In a vibrating feeder, two free rollers circle a shaft and beat a belt from below; this piece, one at each end of the rollers, carries them. The shaft is 18 mm in diameter with a flat 8 mm from its axis, 10 mm long from the piece's inner face, and two 8 mm steel pins lie 20 mm from the axis on opposite sides, on a line parallel to the flat, and run 6.7 mm past that face. The resting belt is 27 mm above the axis and must not be touched, and fixed supports begin 14 mm outward of the inner face. At 12.5 rev/s each pin pulls outward with about 11 N, and each piece takes half of the drive's 3 N m peak; 200 are needed a year, for indoor use.

The belt sets the outline. Tips of 6.5 mm radius round the pins reach 26.5 mm from the axis, so they pass 0.5 mm under the belt and still leave 2.5 mm of metal outside each pin.

The loads are small, so the piece is milled from aluminium, 10 mm thick. The pin seats are blind, 7 mm deep and 7.98 mm wide. That is a light press for a full-size pin. A pin at its smallest may only slide in, and then the 3 mm floor keeps it from walking out.

The bore is 18.03 mm, so the piece slides along the shaft. An M5 set screw through the 15 mm radius hub bears on the flat. Half the peak torque, 1.5 N m at 8 mm, is about 190 N there. Bore and seats have 0.5 mm lead-ins on the inner face, where shaft and pins enter.

The part in OpenSCAD (millimetres):

```openscad
// Striker arm. The tips pass under the belt; the blind seats keep the pins from walking out.

$fn = 96;

FIRM = 0.02;
EASY = 0.03;
LEAD_IN = 0.5;
STRIKER_D = 18;
STRIKER_R = 20;
STRIKER_TIP = 6.5;
STRIKER_ARM_T = 10;
PIN_D = 8;
PIN_SEAT = 7;
eps = 0.01;


// A cone that opens the mouth of a hole in the bottom face.
module lead_in(d) {
    translate([0, 0, -eps])
        cylinder(h = LEAD_IN + eps, r1 = d / 2 + LEAD_IN + eps, r2 = d / 2);
}

// A hole from the bottom face up to z1.
module post(d, z1) {
    translate([0, 0, -eps])
        cylinder(h = z1 + eps, d = d);
}

// Two circles and their tangents: the plan of an arm.
module link_outline(r0, r1, length) {
    hull() {
        circle(r0);
        translate([length, 0]) circle(r1);
    }
}

// A hub with two rounded ends, which lie along y.
module lozenge(hub, reach, tip) {
    for (a = [90, -90])
        rotate(a) link_outline(hub, tip, reach);
}


difference() {
    linear_extrude(STRIKER_ARM_T)
        lozenge(15, STRIKER_R, STRIKER_TIP);

    post(STRIKER_D + EASY, STRIKER_ARM_T + eps);
    lead_in(STRIKER_D + EASY);

    for (y = [-STRIKER_R, STRIKER_R])
        translate([0, y, 0]) {
            post(PIN_D - FIRM, PIN_SEAT);
            lead_in(PIN_D - FIRM);
        }

    translate([0, 0, STRIKER_ARM_T / 2])
        rotate([0, 90, 0])
            cylinder(h = 15 + eps, d = 5);
}
```
